A drone's spray bar hangs from its two front legs, and at each leg this part forms the half of a clamp that faces the bar. The leg is a 25 mm tube. A plain cap closes the clamp from the other side, with M4 screws 21.5 mm either side of the leg's axis. The bar's own clamp ends in a flat face 19 mm from the leg's axis, with an M5 thread in its middle. The legs splay, so leg and bar cross at 78.5 degrees, leaning opposite ways on the two sides, and one part must serve both. Jets, weight and full thrust load each clamp with about 60 N, in constant spray. 400 a year.

Opposite angles on the two sides would need two parts if the angle were built in. Instead, one M5 screw joins the two clamps face to face. They are turned to suit and then tightened, so either leg takes the same part.

That screw has to go in from the leg's side. Its head sits in a 10 mm counterbore under the tube, on a seat 16 mm from the leg's axis. A button head 2.75 mm high then clears the tube by 0.75 mm, and 3 mm of metal remains under it. No key reaches the head once the tube is in, so the two clamps are set to 78.5 degrees, leaning the right way for their side, and tightened before they go on the leg.

The jaw is milled from 6061-T6 bar and anodised, 20 mm long, with 3.5 mm round the tube and a flat-topped neck 16 mm wide. It stops 0.5 mm short of the tube's middle, so that jaw and cap close on the tube before they meet. The ears are 6.5 mm thick and tapped through for the cap's M4 screws, so no loose nuts are needed.

The model, in CadQuery:

```python
"""Leg jaw."""

import math
import cadquery as cq

SIDES = (1, -1)
CLEAR = {3: 3.4, 4: 4.5, 5: 5.5, 6: 6.6, 8: 9}
LEG_D = 25
JAW_L, JAW_WALL, JAW_EAR, JAW_GAP, JAW_SCREW, JAW_NECK, JAW_BACK, JAW_FILLET = 20, 3.5, 5, 1, 9, 16, 19, 3.1
SWIVEL_SEAT, SWIVEL_BORE = LEG_D / 2 + 3.5, 10  # the swivel screw's head lies under the leg


def drill(points, y, d, depth):
    """Holes towards +y from points (x, z) on the plane at y."""
    return cq.Workplane("XZ", origin=(0, y, 0)).pushPoints(points).circle(d / 2).extrude(-depth)


def jaw_blank(d, back):
    """Half a tube clamp on the +y side, with a flat-topped neck up to back."""
    ears = (
        cq.Workplane("XY")
        .box(d + 2 * (JAW_SCREW + 5), 2 * (JAW_GAP / 2 + JAW_EAR + 1.5), JAW_L)
        .edges("|Z")
        .fillet(1.5)
    )
    neck = cq.Workplane("XY").box(JAW_NECK, back, JAW_L, centered=(True, False, True))
    leg = cq.Workplane("XY").circle(d / 2).extrude(JAW_L / 2, both=True)
    other_half = cq.Workplane("XY").box(4 * d, 2 * d, 2 * JAW_L).translate((0, JAW_GAP / 2 - d, 0))

    def in_corner(edge):
        c = edge.Center()
        return c.y > 1 and abs(math.hypot(c.x, c.y) - d / 2 - JAW_WALL) < 0.01

    return (
        cq.Workplane("XY")
        .circle(d / 2 + JAW_WALL)
        .extrude(JAW_L / 2, both=True)
        .union(ears)
        .union(neck)
        .edges("|Z")
        .filter(in_corner)
        .fillet(JAW_FILLET)
        .cut(leg)
        .cut(other_half)
    )


def jaw_screws(d):
    return [(s * (d / 2 + JAW_SCREW), 0) for s in SIDES]


result = (
    jaw_blank(LEG_D, JAW_BACK)
    .cut(drill(jaw_screws(LEG_D), JAW_GAP / 2, 4, JAW_EAR + 2))
    .cut(drill([(0, 0)], 0, SWIVEL_BORE, SWIVEL_SEAT))
    .cut(drill([(0, 0)], 0, CLEAR[5], JAW_BACK))
)
```
